The rotor core of our eight-pole servo motor is a pressed stack 36 mm long, made as two halves of 18. We want sheets for it: 72 a motor, 216,000 a year.

It sits on a shaft whose knurled seat measures 23.05 over the crests and should bite by up to a tenth. A keyway in the shaft, 4.0 wide with its floor 9.98 from the axis, sets the angle. Eight flat-backed magnets, 15 wide, are glued round each half with their backs 20 from the axis; they need a guide sideways while the glue sets.

To calm the cogging, the magnets of one half must stand 7.5 degrees round from those of the other, with both halves on the same keyway. Speed is 3000 rpm, peak torque 4 N m.

The skew could take two different sheets, and two dies. I avoid that by setting the eight flats 3.75 degrees off the tab: turned over, the same sheet lies 3.75 degrees the other way, and the halves differ by 7.5. One progressive die in 0.5 mm M400-50A makes them all.

The bore is 22.96 and the die is kept to +0.06, so the crests bite by 0.03 to 0.09. Torque goes through that grip. The tab, 3.9 wide and 1.2 high, mainly sets the angle, with 0.1 of play in the keyway and 0.3 below it.

Each flat lies 20 from the axis between ribs 0.8 high. The ribs leave 0.3 on each side of the magnet, because the punched corner has 0.25 radius and the magnet must lie flat, not climb it. They are kept low so that little flux leaks from one magnet to the next.

CAD program (build123d, mm):

```python
"""Rotor lamination."""

from math import dist
from build123d import *

SHEET = 0.5
PUNCH_R = 0.25
POLES, CORE_FLAT, CORE_RIB = 8, 20, 0.8
RING_BORE, RING_PRESS = 23, 0.05  # the balance rings at the core's two ends, bored H7, are pressed onto the same seat of the shaft
CORE_SEAT_D = RING_BORE + RING_PRESS
CORE_PRESS = 0.09
CORE_BORE = CORE_SEAT_D - CORE_PRESS
TAB_W = 3.9
TAB_H = 1.2
SKEW = 7.5
MAGNET_W = 15


def swung(x, y, angle):
    """A point turned about z."""
    return tuple(Vector(x, y).rotate(Axis.Z, angle))[:2]


def rounded(corners):
    """A polygon of (x, y) or (x, y, radius) corners."""
    with BuildSketch() as sketch:
        Polygon(*[c[:2] for c in corners], align=None)
        for radius in sorted({c[2] for c in corners if len(c) > 2}):
            spots = [c[:2] for c in corners if c[2:] == (radius,)]
            fillet([v for v in sketch.vertices() if any(dist(s, (v.X, v.Y)) < 1e-6 for s in spots)], radius)
    return sketch.sketch


POLE_ANGLES = [90 + SKEW / 2 + k * 360 / POLES for k in range(POLES)]  # off the tab by half the skew: a turned-over lamination lies at the other half


def rotor_corners():
    half = MAGNET_W / 2 + PUNCH_R + 0.05
    pole = [(CORE_FLAT + CORE_RIB, -half), (CORE_FLAT, -half), (CORE_FLAT, half), (CORE_FLAT + CORE_RIB, half)]
    return [(*swung(x, y, a), PUNCH_R) for a in POLE_ANGLES for x, y in pole]


outline = rounded(rotor_corners())
with BuildPart() as lamination:
    with BuildSketch():
        add(outline)
        Circle(CORE_BORE / 2, mode=Mode.SUBTRACT)
        with Locations((0, CORE_BORE / 2)):
            RectangleRounded(TAB_W, 2 * TAB_H, PUNCH_R)
    extrude(amount=SHEET)

result = lamination.part
```
